- Half of a folding guard rail along the side of a carrier's load deck. Two of them, turned end for end, make one closed loop.
- Datum: the rail's middle, on its hinge axis, 18 mm below the deck's surface.
- Hinge: a fixed sleeve along that axis, with bushes of 25.6 mm bore whose outer faces stand at x = ±400 mm. Each half enters from its own end.
- A 6 mm lock pin drops in from above at x = 330, and must hold the rail both upright and folded out flat.
- A 6 mm spring pin at x = 290 is pressed through the rail, and limits its swing to 90 degrees.
- The upper ends meet at x = 0 over a 20 mm splice tube, with an M6 bolt 20 mm from the joint.
- The guard should stand about 150 mm above the deck.
- Load: 150 kg leaning on one side on 15 degrees, 190 N on each half, at the top.
- 400 a year, outdoors.

A closed loop can't be threaded into a closed sleeve, which is why the rail comes in halves. Each is one 25 x 2.3 mm tube in S235 that runs easily in the 25.6 mm bushes.

From its tip the tube runs 150 mm along the hinge, turns back through 180 degrees on a 79 mm radius, and returns 402 mm to the middle. The bend starts 2 mm outside the bush. The upper tube's axis lies 158 mm over the hinge, so its top stands about 152 mm above the deck.

Leaning crates make 190 N x 158 mm = 30 N m about the hinge. The lock pin takes that as 1.3 kN on each side of the tube, or 96 MPa on a 2.3 mm wall.

Two holes cross at x = 330, one for each position. The upright one is 6.4 mm. The flat one is 7.5 mm, because there the rail hangs on its stop pins and the lock pin must still drop in. All holes are drilled in a jig after bending, so that they line up with the loop's plane.

The part in CadQuery (millimetres):

```python
"""Side rail half."""

import cadquery as cq

TUBE = 25
TUBE_WALL = 2.3
RAIL_R = 79
SIDE_SPAN = 402
RAIL_TAIL = 150
LOCK_BACK = 72
STOP_BACK = 112
PIN_D = 6
PIN_HOLE = 6.4
FLAT_HOLE = 7.5  # takes the lock pin while the rail hangs on its stop pins
SPLICE_BOLT = 20


rail_path = (
    cq.Workplane("XZ")
    .moveTo(SIDE_SPAN - RAIL_TAIL, 0)
    .lineTo(SIDE_SPAN, 0)
    .threePointArc((SIDE_SPAN + RAIL_R, RAIL_R), (SIDE_SPAN, 2 * RAIL_R))
    .lineTo(0, 2 * RAIL_R)
)

blank = (
    cq.Workplane("YZ", origin=(SIDE_SPAN - RAIL_TAIL, 0, 0))
    .circle(TUBE / 2)
    .circle(TUBE / 2 - TUBE_WALL)
    .sweep(rail_path)
)


def cross_hole(plane, origin, d):
    """A drill right through the tube, centred on its axis."""
    return cq.Workplane(plane, origin=origin).circle(d / 2).extrude(TUBE, both=True)


result = (
    blank
    .cut(cross_hole("XY", (SIDE_SPAN - LOCK_BACK, 0, 0), PIN_HOLE))
    .cut(cross_hole("XZ", (SIDE_SPAN - LOCK_BACK, 0, 0), FLAT_HOLE))
    .cut(cross_hole("XZ", (SIDE_SPAN - STOP_BACK, 0, 0), PIN_D))
    .cut(cross_hole("XY", (SPLICE_BOLT, 0, 2 * RAIL_R), 6.6))
)
```
